Three keys on a garden robot's control panel must press three switches on a circuit board and keep rain off them, at 100,000 panels a year. Measured from the board's top under the middle key, the switches are 1.9 mm high and 18 mm apart in a row; the panel's underside lies at 7.4 mm and its outer face at 10.2, with a hole of 11.6 x 13.6 mm, corners 2.8, over each switch, the longer side along the row. Four screws pull the board up against posts on the panel, all on one side of the row, 16 and 35 mm from its middle line, and the free space on it is 22 mm across the row and 62 along it.

One soft piece can be keys, springs and seal at once. Silicone stays supple in frost and sun, and is pressed in a simple two-part mould.

The mat is a shallow box, 18 x 56 mm, turned over the switches. Its wall is about 1.6 mm thick and its roof 1 mm, thin enough for a finger to bend. Each key is 11.2 x 13.2 mm at its root, which leaves 0.2 mm all round in its hole, and stands about 1.1 mm proud of the panel once the mat is squeezed.

Under each key a stud ends 2.6 mm above the board, which is 0.7 mm over the switch. The squeeze takes almost 0.3 mm of that and leaves about 0.4, so that tolerances don't hold the switch pressed.

Sealing comes from the screws that are there anyway. A lip under the wall is 0.5 mm too deep and a bead round the roof 0.35 mm too high. Both are narrow, about 0.8 mm, but they hardly flatten, as the wall is 7.4 mm high and gives way first. Shared out by height over width (0.5/0.8, 0.35/0.8 and 7.4/1.6), the 0.85 mm of squeeze shortens the wall by 0.7 mm and the bead by less than 0.1. In silicone of 50 Shore A, at 2.5 MPa, that takes about 50 N. The screws stand on one side, so the board bends away under the far wall by roughly 0.4 mm; about half the squeeze is left there, which still keeps rain out.

The squeeze also sets the length of the studs. The bead keeps almost 0.3 mm of its height and the roof hangs that much lower. Studs that end 2.3 mm above the board would have only about 0.1 mm left over the switches where the board stays flat, and tolerances could hold one pressed; hence the 2.6 mm. Even if the board bends away by 0.4 mm, a key meets its switch after about 0.8 mm, before it is flush with the panel.

CAD program (FreeCAD, mm):

```python
"""Key mat. Three keys on one skirt, which the board presses under the deck; z = 0 is the top of the panel board."""

import math
import FreeCAD as App
import Part
from FreeCAD import Vector

WALL = 3
PANEL_Z = 252                                     # top of the keypad's frame
KEY_PITCH = 18
BOARD_T = 1.6
PANEL_BOARD_Z, MAT_LIP, MAT_BEAD = 240, 0.5, 0.35   # the key mat is squeezed by its lip and its bead
SWITCH_H, KEY_PLAY = 1.9, 0.7                     # the keys' switches, and the play over them, of which the squeeze takes 0.3

UP = Vector(0, 0, 1)


def tan(degrees):
    return math.tan(math.radians(degrees))


def prism(points, way):
    """A polygon extruded along a vector."""
    return Part.Face(Part.makePolygon(points + points[:1])).extrude(way)


def block(y, length, width, r, z0, z1, draft=0, inset=0):
    """A rounded oblong about (0, y), moved in by inset and extruded from z0 to z1, narrowing by the draft."""
    (low, a), (high, b) = sorted([(z0, inset), (z1, inset + abs(z1 - z0) * tan(draft))])
    u, v = length / 2, width / 2
    cx, cy = u - r, v - r                         # the corners' axes
    across = prism([Vector(-u + a, y - cy, low), Vector(u - a, y - cy, low),
                    Vector(u - b, y - cy, high), Vector(-u + b, y - cy, high)], Vector(0, 2 * cy, 0))
    along = prism([Vector(-cx, y - v + a, low), Vector(-cx, y + v - a, low),
                   Vector(-cx, y + v - b, high), Vector(-cx, y - v + b, high)], Vector(2 * cx, 0, 0))
    corners = []
    for k, (i, j) in enumerate(((1, 1), (-1, 1), (-1, -1), (1, -1))):
        at = Vector(i * cx, y + j * cy, low)
        if draft:
            corner = Part.makeCone(r - a, r - b, high - low, at, UP, 90)
        else:
            corner = Part.makeCylinder(r - a, high - low, at, UP, 90)
        corner.rotate(at, UP, 90 * k)
        corners.append(corner)
    return across.multiFuse([along] + corners).removeSplitter()


def post(x, y, z0, z1, d, draft):
    """A round boss, d across at z0, narrowing by the draft toward z1."""
    h = abs(z1 - z0)
    return Part.makeCone(d / 2, d / 2 - h * tan(draft), h, Vector(x, y, z0), Vector(0, 0, math.copysign(1, z1 - z0)))


KEYS = [k * KEY_PITCH for k in (-1, 0, 1)]

under_deck = PANEL_Z - WALL - PANEL_BOARD_Z - BOARD_T
mat = block(0, 18, 56, 3, 0, under_deck, 2)
mat = mat.fuse(block(0, 18, 56, 3, 0, -MAT_LIP, 2, 0.8))
mat = mat.multiFuse([block(y, 11.2, 13.2, 2.6, under_deck, under_deck + 4.2, 2) for y in KEYS]).removeSplitter()
mat = mat.cut(block(0, 14.8, 52.8, 1.4, -MAT_LIP, under_deck - 1, 2))
mat = mat.multiFuse([post(0, y, under_deck, SWITCH_H + KEY_PLAY, 4.4, 2) for y in KEYS]).removeSplitter()
bead = block(0, 18, 56, 3, under_deck, under_deck + MAT_BEAD, 0, 0.6).cut(
    block(0, 18, 56, 3, under_deck, under_deck + 1, 0, 1.4))
mat = mat.fuse(bead).removeSplitter()

result = mat.Solids[0]
Part.show(result)
```
